The fixed end of a cable chain on a robot's mast stands on this part, with up to 1.4 m of chain upright above it, at most 30 N with its cables. The end link is 32 wide and 24 high, its middle is 19 mm out from the column's flat side face, and it reaches 34 mm forward from a back face that is square to the column and has two M5 threads 18 apart, 12 below its top. The column wall is 4 mm aluminium, a guard runs 37 mm out from the column, and the robot works indoors; 300 a year.

The link's back is square to the column, so an angle joins the two directly. I make it from 2 mm DC01, laser-cut, bent once and zinc plated. Both legs stand on edge under the chain's weight, so 30 N hardly loads them.

The leg behind the link reaches 36.5 mm out. That covers the link's full width and just stays inside the guard. It has two 5.5 mm holes for the link's screws.

The other leg lies on the column and runs 60 mm forward, past the link. Its two M4 screws sit 17 mm ahead of the link's front, so a driver reaches them with the chain in place. The bracket is 54 mm high, which lets those screws stand 30 mm apart in height and resist the chain's sway.

The part in FreeCAD (millimetres):

```python
"""Chain anchor.

The column's side face lies at x = 400 and the link's back at y = 359; forward is -y, and the bracket's top edge is z = 0.
"""

import math

import FreeCAD as App
import Part
from FreeCAD import Vector

SIDES = {1: "left", -1: "right"}


def pairs(*points):
    """Each point and its mirror image across the first coordinate."""
    return [(s * p[0], *p[1:]) for p in points for s in SIDES]


CLEAR = {3: 3.4, 4: 4.5, 5: 5.5, 6: 6.6, 8: 9, 10: 11, 12: 13.5, 14: 15.5}
COLUMN_X = 370
COLUMN_W = 60
COLUMN_OUT = COLUMN_X + COLUMN_W / 2
MAST_CHAIN = (32, 25, 100, 30)  # width, height, bend radius, link pitch
CHAIN_X = 419
CHAIN_Y = 237.5
CHAIN_FIXED_Z = 1950
ANCHOR_SCREWS = [(308, CHAIN_FIXED_Z - 12), (308, CHAIN_FIXED_Z - 42)]
ARM_CHAIN = (16, 12, 33, 20)
CHAIN_SCREW = 12
CHAIN_FOOT = 9
CHAIN_THREADS = {MAST_CHAIN: (5, 9, 10), ARM_CHAIN: (3, 5.5, 8)}  # in the end links: size, place off the middle, depth


def folded(end, corner, tip, t, r):
    """The section of a bent sheet: its outer face runs from end along -x to the corner, then along -y to tip."""
    centre = corner + Vector(r + t, -r - t, 0)
    diagonal = Vector(-math.sqrt(0.5), math.sqrt(0.5), 0)
    outer = [centre + Vector(0, r + t, 0), centre + diagonal * (r + t), centre + Vector(-r - t, 0, 0)]
    inner = [centre + Vector(-r, 0, 0), centre + diagonal * r, centre + Vector(0, r, 0)]
    tip_in = tip + Vector(t, 0, 0)
    end_in = end + Vector(0, -t, 0)
    edges = [
        Part.LineSegment(end, outer[0]).toShape(),
        Part.Arc(*outer).toShape(),
        Part.LineSegment(outer[2], tip).toShape(),
        Part.LineSegment(tip, tip_in).toShape(),
        Part.LineSegment(tip_in, inner[0]).toShape(),
        Part.Arc(*inner).toShape(),
        Part.LineSegment(inner[2], end_in).toShape(),
        Part.LineSegment(end_in, end).toShape(),
    ]
    return Part.Face(Part.Wire(edges))


def holes(d, depth, points, direction):
    return [Part.makeCylinder(d / 2, depth, p, direction) for p in points]


def chain_screws(chain):
    """Across and along an energy chain's end link."""
    return pairs((CHAIN_THREADS[chain][1], CHAIN_SCREW))


back = CHAIN_Y + MAST_CHAIN[2] + MAST_CHAIN[1] / 2 + CHAIN_FOOT
section = folded(
    Vector(CHAIN_X + MAST_CHAIN[0] / 2 + 1.5, back + 2, 0),
    Vector(COLUMN_OUT, back + 2, 0),
    Vector(COLUMN_OUT, back - 58, 0),
    2,
    1,
)
part = section.extrude(Vector(0, 0, -54))
part = part.cut(
    holes(CLEAR[4], 2, [Vector(COLUMN_OUT, y, z - CHAIN_FIXED_Z) for y, z in ANCHOR_SCREWS], Vector(1, 0, 0))
    + holes(CLEAR[5], 2, [Vector(CHAIN_X + x, back, -z) for x, z in chain_screws(MAST_CHAIN)], Vector(0, 1, 0))
)

result = part
Part.show(result)
```
